An electronics pod for 2,000 m depth is a tube closed at both ends. This is the plain end, without cable connectors; two are needed a year.

- Tube: 200 mm outside, 170 mm bore at the end. Six M6 threads, 15 mm deep, evenly spaced on a 185 mm circle, for ISO 4762 cap screws M6 × 35.
- Outside pressure is 20.1 MPa; inside is air at atmospheric pressure.
- Before each dive a vacuum test proves the seals. This needs an ISO 6149 port, M18 × 1.5, which also lets the pod breathe before it is opened.
- The technician must be able to draw the lid out squarely, without levers, after weeks at sea.
- Inside the tube, the first 30 mm are free.

Pressure pushes the lid home, so its screws only hold it on deck; the tube's end face takes the load, at about 64 MPa. I turn the lid from 6061-T6 and anodise it.

A flange 25 thick and a spigot 25 long make it 50 thick in the middle. A plain disc of that size sees some 85 MPa, and the edge of a central hole twice that, against 276 MPa. So the port can stand in the centre, with only a 7 mm hole below its thread.

The spigot fits the 170 bore with 0.08 mm of play and carries two O-rings, one behind the other, so a single nick does not flood the pod. A chamfer leads it in.

Two extra M6 threads lie between the six screw holes, opposite each other. Two of the lid's own screws, turned into them, press on the tube's end and lift the lid squarely by 10 mm, which frees the first O-ring; the rest is pulled by hand. An M6 × 35 has only 24 mm of thread, and its plain shank can't follow, so in a thread through the whole 25 mm flange it would stop 1 mm short of the tube. Both threads are therefore opened to 6.6 mm for the first 12 mm from the outer face. The 13 mm of thread left are ample, and the screws stand out by the full 10 mm.

The part in CadQuery (millimetres):

```python
"""Pod base."""

import math
import cadquery as cq

PITCH = {4: 0.7, 5: 0.8, 6: 1, 8: 1.25, 10: 1.5, 12: 1.75, 16: 1.5, 18: 1.5, 20: 2.5, 33: 2}  # M16, M18 and M33 are fine, for ports
CLEAR = {4: 4.5, 5: 5.5, 6: 6.6, 8: 9, 10: 11, 12: 13.5, 16: 17.5, 20: 22}
PORT_CONES, CONE_ANGLE = {18: (19.8, 2.4), 33: (35.4, 3.1)}, 15  # ISO 6149-1: the seat of a stud's O-ring, across and deep
POD_D = 200
POD_BORE = 170
POD_PCD = 185
LID_T = 25
LID_SPIGOT = 25
LID_GROOVES = ((82.5, -19, -15), (82.5, -10, -6))
WORK_PORT = (18, 14.5)

POD_R = POD_D / 2
SPIGOT_R = POD_BORE / 2 - 0.04
LID_PROFILE = [
    (0, -LID_SPIGOT),
    (SPIGOT_R - 1.5, -LID_SPIGOT),
    (SPIGOT_R, -LID_SPIGOT + 1.5),
    (SPIGOT_R, 0),
    (POD_R - 0.5, 0),
    (POD_R, 0.5),
    (POD_R, LID_T - 1),
    (POD_R - 1, LID_T),
    (0, LID_T),
]
JACK_RELIEF = 12  # the empty threads begin this deep, so that the screws' plain shanks can follow

lid = cq.Workplane("XZ").polyline(LID_PROFILE).close().revolve(360, (0, 0, 0), (0, 1, 0))

for root, z0, z1 in LID_GROOVES:
    lid = lid.cut(cq.Workplane("XY", origin=(0, 0, z0)).circle(POD_R).circle(root).extrude(z1 - z0))

# two of a lid's screws, turned into the empty threads, lift it out
lid = (
    lid.faces(">Z")
    .workplane(origin=(0, 0, LID_T))
    .polarArray(POD_PCD / 2, 0, 360, 6)
    .hole(CLEAR[6], LID_T)
    .polarArray(POD_PCD / 2, 30, 360, 2)
    .hole(6, LID_T)
    .polarArray(POD_PCD / 2, 30, 360, 2)
    .hole(CLEAR[6], JACK_RELIEF)
)

# Blind threads, with their tap drill three pitches deeper.
size, depth = WORK_PORT
lid = (
    lid.pushPoints([(0, 0)])
    .hole(size, depth)
    .pushPoints([(0, 0)])
    .hole(round(size - PITCH[size] + 0.01, 1), depth + 3 * PITCH[size])
    .pushPoints([(0, 0)])
    .hole(7, LID_T + LID_SPIGOT)
)

# The mouth of an ISO 6149-1 port.
wide, deep = PORT_CONES[size]
seat = cq.Solid.makeCone(
    wide / 2 - deep * math.tan(math.radians(CONE_ANGLE)), wide / 2, deep, pnt=cq.Vector(0, 0, LID_T - deep)
)
lid = lid.cut(cq.Workplane(obj=seat))

result = lid
```
